- Holds the back shell of a robot's torso to its steel column, and one cable connector.
- Datum: lower bolt hole in the column's back face; x right as seen from behind, z up, depth outward.
- Column: 38.1 mm wide; M6 bolts at z 0 and 146. Two more M6 nuts stand on its back face at z 240 and 274, with bolt ends to depth 9.
- Shell's inner face, with M4 screws at x ±22: depth 23 at z −37, depth 40 at z 256. The screws come from outside, and no hand reaches behind.
- Connector: 25-way D-sub, upright, at x −46, z 183; body 10.8 × 39 mm, screws 47 mm apart.
- An emergency button in the shell at z 193 reaches in to depth 6 on the centre line.
- Load: 60 N on that button.
- 200 a year, dry indoor use.

The shell stands off the column by different amounts at top and bottom, so I bend one 1.9 mm steel strip into a flat web with a stepped tab at each end. The web lies on the column, and only its 1.9 mm stand under the button, 4 mm clear of it.

The tabs are 62 mm wide to take the two screws. Pressed-in M4 nuts wait behind them, since nobody can hold a nut there. Bending the tabs first keeps the long web out of the press's way.

Of 60 N on the button, the upper tab takes 60 × 230/293 = 47 N. At 28 mm above its leg this is 1.3 N m over 36 × 1.9²/6 = 21.7 mm³, or 61 MPa, well below yield.

A wing from the same blank reaches 60 mm to the left and holds the connector in an 11.4 × 39.6 mm opening, with M3 threads in the sheet itself. This saves a second bracket. Press nuts would sit 3.7 mm from the opening's edge and need about 4.8 mm, so the 1.6 mm of steel between their 4.2 mm holes and the opening would bulge and grip them poorly. The threads are drilled 2.5 mm: 1.9 mm give nearly four turns, enough for a connector. The piece is zinc plated.

The part in OpenSCAD (millimetres):

```openscad
// Rear bracket.
//
// z = 0 is the floor under the robot, and outward is -y. The brief's datum, the lower bolt hole
// in the column's back face, lies at (0, -27.05, 822); x runs as in the brief.
// What is written for side 1, speakers included, belongs to a like bracket in front of the column.

$fn = 96;

side = -1;  // front (1) or rear (-1) bracket
SIDES = [1, -1];
CLEAR_M6 = 6.6;  // clearance hole, ISO 273 medium
CLINCH_M3 = 4.2;  // holes for clinch nuts
CLINCH_M4 = 5.4;
THIN = 1.9;
BEND_R = 2;
WALL = 3;
COLUMN = 38.1;
COLUMN_Y = 8;
COLUMN_FRONT = COLUMN_Y - COLUMN / 2;
COLUMN_BACK = COLUMN_Y + COLUMN / 2;
HARNESS_X = 46;  // the connector on the wing; it lies at -HARNESS_X
HARNESS_Z = 1005;
SUB_BODY = [10.8, 39];
SUB_SCREWS = 47;
SUB_DRILL = 2.5;  // for M3 threads, tapped in the sheet
BRACKET_BOLTS = [822, 968];
BRACKET_W = 36;
TAB_W = 62;
BAFFLE_W = 132;
TAB_LOW = 772;
LOWER_LEG = 804;
UPPER_LEG = side > 0 ? 986 : 1050;
TAB_HIGH = side > 0 ? 1106 : 1090;
SPEAKER_Z = 1026;
SPEAKER_SPOTS = [for (s = SIDES) [s * 33, SPEAKER_Z]];
// x and z of the shell's screws, and depth of its outside there, from y = 0
DIMPLES = side > 0 ? [[22, 785, 112], [30, 1094, 84]] : [[22, 785, 53], [22, 1078, 70]];
SPEAKER_CUT = 48;  // cut-out
SPEAKER_PITCH = 42;  // between the screw holes, both ways
SPEAKER_SCREWS = [for (p = SPEAKER_SPOTS, u = SIDES, v = SIDES) p + [u, v] * SPEAKER_PITCH / 2];

// The middle of the bent strip, as [y, z], with outward towards -y.
web = (side > 0 ? COLUMN_FRONT : -COLUMN_BACK) - THIN / 2;
low = WALL + THIN / 2 - DIMPLES[0][2];
high = WALL + THIN / 2 - DIMPLES[1][2];
line = [
    [low, TAB_LOW], [low, LOWER_LEG], [web, LOWER_LEG],
    [web, UPPER_LEG], [high, UPPER_LEG], [high, TAB_HIGH]
];

function unit(v) = v / norm(v);
function left(v) = [-v[1], v[0]];

// One bend at p, from direction a to direction b, shifted to the left by shift.
function bend(p, a, b, r, shift) =
    let (
        s = sign(cross(a, b)),
        turn = acos(a * b),
        centre = p - a * r * tan(turn / 2) + left(a) * s * r,
        steps = $fn / 4
    )
    [for (i = [0 : steps])
        let (k = turn * i / steps, d = a * cos(k) + left(a) * s * sin(k))
        centre + left(d) * (shift - s * r)];

// The line through points with its corners bent to radius r, shifted to the left by shift.
function skin(points, r, shift) =
    let (
        n = len(points),
        d = [for (i = [0 : n - 2]) unit(points[i + 1] - points[i])]
    )
    concat(
        [points[0] + left(d[0]) * shift],
        [for (i = [1 : n - 2]) each bend(points[i], d[i - 1], d[i], r, shift)],
        [points[n - 1] + left(d[n - 2]) * shift]
    );

// The section of a bent sheet whose middle runs through points.
module folded(points, thick) {
    r = BEND_R + thick / 2;
    one = skin(points, r, thick / 2);
    other = skin(points, r, -thick / 2);
    polygon(concat(one, [for (i = [len(other) - 1 : -1 : 0]) other[i]]));
}

module rounded(w, h, r) {
    offset(r = r) square([w - 2 * r, h - 2 * r], center = true);
}

module holes(spots, d) {
    for (p = spots) translate(p) circle(d = d);
}

// The strip's outline and holes, seen along y.
module outline() {
    low_h = LOWER_LEG - TAB_LOW - 7;
    high_h = TAB_HIGH - UPPER_LEG - 7;
    difference() {
        union() {
            translate([-BRACKET_W / 2, TAB_LOW]) square([BRACKET_W, TAB_HIGH - TAB_LOW]);
            translate([0, TAB_LOW + low_h / 2]) rounded(TAB_W, low_h, 4);
            translate([0, TAB_HIGH - high_h / 2]) rounded(side > 0 ? BAFFLE_W : TAB_W, high_h, 4);
            if (side < 0)
                translate([-(HARNESS_X + 14) / 2, HARNESS_Z])
                    rounded(HARNESS_X + 14, SUB_SCREWS + 17, 4);
        }
        holes([for (p = DIMPLES, s = SIDES) [s * p[0], p[1]]], CLINCH_M4);
        holes([for (z = BRACKET_BOLTS) [0, z]], CLEAR_M6);
        if (side > 0) {
            holes(SPEAKER_SPOTS, SPEAKER_CUT);
            holes(SPEAKER_SCREWS, CLINCH_M3);
        } else {
            translate([-HARNESS_X, HARNESS_Z]) rounded(SUB_BODY[0] + 0.6, SUB_BODY[1] + 0.6, 2);
            holes([for (s = SIDES) [-HARNESS_X, HARNESS_Z + s * SUB_SCREWS / 2]], SUB_DRILL);
        }
    }
}

module bracket() {
    intersection() {
        rotate([90, 0, 90]) linear_extrude(height = 140, center = true) folded(line, THIN);
        translate([0, 10, 0]) rotate([90, 0, 0]) linear_extrude(height = 150) outline();
    }
}

bracket();
```
